A servo's output shaft has to move a pushrod whose clevis has a 1.5 mm pin, with a choice of radii between 10 and 23 mm. The shaft ends 4.0 mm above the housing's face in a 25-tooth spline, 5.9 mm over the tips and 5.35 mm at the roots, with an M2.5 thread 3.2 mm deep in its end. Stall torque reaches 0.67 N m in either direction, the lever swings 90 deg each way close over the housing, users change it by hand, and 10,000 are needed a year.

The lever must grip a fine spline without play and still come off by hand. Moulded PA6-GF30 can do both: the socket is 0.015 mm smaller than the spline all round and makes a push fit. A cone at its mouth helps the teeth find each other.

Four 1.6 mm holes at 11.5, 14.5, 17.5 and 20.5 mm give the choice of leverage. At the pin's own 1.5 mm they would leave it no room to turn: a hole moulded 0.05 mm small would grip it. The 0.1 mm of room costs 0.1 / 11.5 rad = 0.5 deg of play at the inner hole. The 2 mm blade tapers from the 7.7 mm hub to a 2 mm tip radius, following the bending moment. At the outer hole stall gives 0.67 / 0.0205 = 33 N; beside the hub, where the blade is 7 mm wide, that makes 33 x 16.65 x 6 / (2 x 7²) = 34 MPa.

The hub runs 0.3 mm clear of the housing, with a socket 3.7 mm deep. Above it, 1 mm of plastic with a 2.7 mm hole takes the head of a centre screw. The mould is gated at the hub's end, so that the glass fibres lie along the blade.

The model, in CadQuery:

```python
"""Arm. Origin on the shaft's axis at the hub's lower end, 0.3 mm above the housing's face; Z points away from the housing.

Sizes that end in _y are stations along the shaft, on a scale where the housing's face stands at 37.
"""

from math import cos, radians, sin, tan
import cadquery as cq

side_draft = 1
lead_in = 0.3
gear_chamfer = 0.1
shaft_top_y = 41
spline_d, spline_root_d, spline_teeth, spline_land = 5.9, 5.35, 25, 0.14  # 25-tooth servo spline
arm_y, hub_d, hub_l, hub_step, blade_t, tip_r, arm_edge_r = 37.3, 7.7, 2.7, 0.05, 2, 2, 0.3
arm_hole_d, arm_first_hole, arm_hole_pitch, arm_holes = 1.6, 11.5, 3, 4  # a 1.5 mm clevis pin turns in the holes
arm_reach = arm_first_hole + (arm_holes - 1) * arm_hole_pitch
arm_screw_hole_d, spline_grip = 2.7, 0.015  # the socket is this much smaller than the spline all round


def spline_outline(grow=0):
    """Straight flanks between narrow lands, with a tooth on +X."""
    pitch = radians(360 / spline_teeth)
    corners = [
        (d / 2 + grow, (k + half) * pitch + side * spline_land / d)
        for k in range(spline_teeth) for d, half in ((spline_d, 0), (spline_root_d, 0.5)) for side in (-1, 1)
    ]
    return cq.Workplane("XY").polyline([(r * cos(a), r * sin(a)) for r, a in corners]).close()


socket = shaft_top_y - arm_y
lean = (hub_d / 2 - tip_r) / arm_reach
(hub_x, hub_y), (tip_x, tip_y) = [
    (x + r * lean, r * (1 - lean**2) ** 0.5) for x, r in ((0, hub_d / 2), (arm_reach, tip_r))
]
blade = (
    cq.Workplane("XY", origin=(0, 0, hub_l))
    .moveTo(hub_x, -hub_y)
    .lineTo(tip_x, -tip_y)
    .threePointArc((arm_reach + tip_r, 0), (tip_x, tip_y))
    .lineTo(hub_x, hub_y)
    .threePointArc((-hub_d / 2, 0), (hub_x, -hub_y))
    .close()
    .extrude(blade_t)
    .faces("|Z").edges().fillet(arm_edge_r)
)

hub_h = hub_l + blade_t / 2
hub_r = hub_d / 2 - hub_step
hub = cq.Solid.makeCone(hub_r - hub_h * tan(radians(side_draft)), hub_r, hub_h)

# Spline socket with its lead-in, and the hole of the centre screw
arm = (
    blade.union(cq.Workplane(obj=hub))
    .cut(spline_outline(-spline_grip).extrude(socket))
    .cut(cq.Workplane(obj=cq.Solid.makeCone(
        spline_d / 2 + gear_chamfer, spline_root_d / 2 - gear_chamfer, 1.5 * lead_in
    )))
    .faces(">Z").workplane(origin=(0, 0, 0))
    .hole(arm_screw_hole_d)
    .pushPoints([(arm_first_hole + k * arm_hole_pitch, 0) for k in range(arm_holes)])
    .hole(arm_hole_d)
)

result = arm
```
